A rope climber needs a fixed guide beside its rope, to keep the rope off a steel wedge as it runs up from the sheave. All depths are from the front plate's face, outwards.

The plate is 12 mm thick here and has an M6 thread right through. A 4 mm strip lies on it, with a 6.6 mm hole. The rope is 10 to 12 mm thick and its middle runs 16.5 mm out. The wedge's flat side is 6 mm from the thread's axis, on the side away from the rope.

With 2,090 N in it the rope bends about 9 degrees round the guide, so it pushes sideways with some 330 N while it slides. Wet, gritty rope, outdoors. 200 a year.

The rope rubs on this part in the rain, so it is stainless 304, turned in one piece with its stud. The head is 11.5 mm in diameter, which leaves 0.25 mm to the wedge. It ends 25 mm out from the plate; a 12 mm rope reaches 22.5 mm, so it can't slip over the end. The front edge has a 0.4 mm chamfer.

The push acts 12.5 mm above the strip: 330 × 12.5 = 4.1 N m. The wide shoulder takes that, not the thin stud. It bears on a ring, 11.5 mm outside and 6.6 mm inside, so the push may shift the stud's pull by (11.5² + 6.6²) / (8 × 11.5) = 1.91 mm before one side lifts. It stays seated all round if the stud pulls more than 4,125 / 1.91 = about 2,160 N, which is 130 MPa in the 4.6 mm neck. Tightening twists the neck as well: at a friction of 0.15 the thread takes 1.35 N m, which is 71 MPa of shear, and the two together count as √(130² + 3 × 71²) = about 180 MPa. Soft 304 yields at about 200 MPa, which is too close for a screwdriver's uneven torque. So the pin must be turned from cold-drawn 304 bar that yields at 350 MPa or more.

The neck lets the shoulder close fully on the strip. The M6 stud is 15 mm long, so 11 mm stand in the plate. A 1.5 mm slot in the face takes a screwdriver.

The model, in OpenSCAD:

```openscad
// Guide pin. z runs outwards from the strip's outer face, which is 4 mm out from the plate's face.

$fn = 96;

STRIP_T = 4;
GUIDE_D = 11.5;
GUIDE_OUT = 25;
GUIDE_STUD = 15;
GUIDE_SLOT = [7, 1.5, 1.2];  // length, width, depth

STUD_D = 6;
STUD_CHAMFER = 0.6;
NECK_D = 4.6;
NECK_L = 2;
GUIDE_CHAMFER = 0.4;

top = GUIDE_OUT - STRIP_T;
eps = 0.01;

// (radius, z) round the turned piece
GUIDE_PIN = [
    [0, -GUIDE_STUD],
    [STUD_D / 2 - STUD_CHAMFER, -GUIDE_STUD],
    [STUD_D / 2, -GUIDE_STUD + STUD_CHAMFER],
    [STUD_D / 2, -NECK_L],
    [NECK_D / 2, -NECK_L],
    [NECK_D / 2, 0],
    [GUIDE_D / 2, 0],
    [GUIDE_D / 2, top - GUIDE_CHAMFER],
    [GUIDE_D / 2 - GUIDE_CHAMFER, top],
    [0, top]
];

module slot(length, width) {
    hull()
        for (side = [-1, 1])
            translate([side * (length - width) / 2, 0])
                circle(d = width);
}

module guide_pin() {
    difference() {
        rotate_extrude()
            polygon(GUIDE_PIN);
        translate([0, 0, top - GUIDE_SLOT[2]])
            linear_extrude(GUIDE_SLOT[2] + eps)
                slot(GUIDE_SLOT[0], GUIDE_SLOT[1]);
    }
}

guide_pin();
```
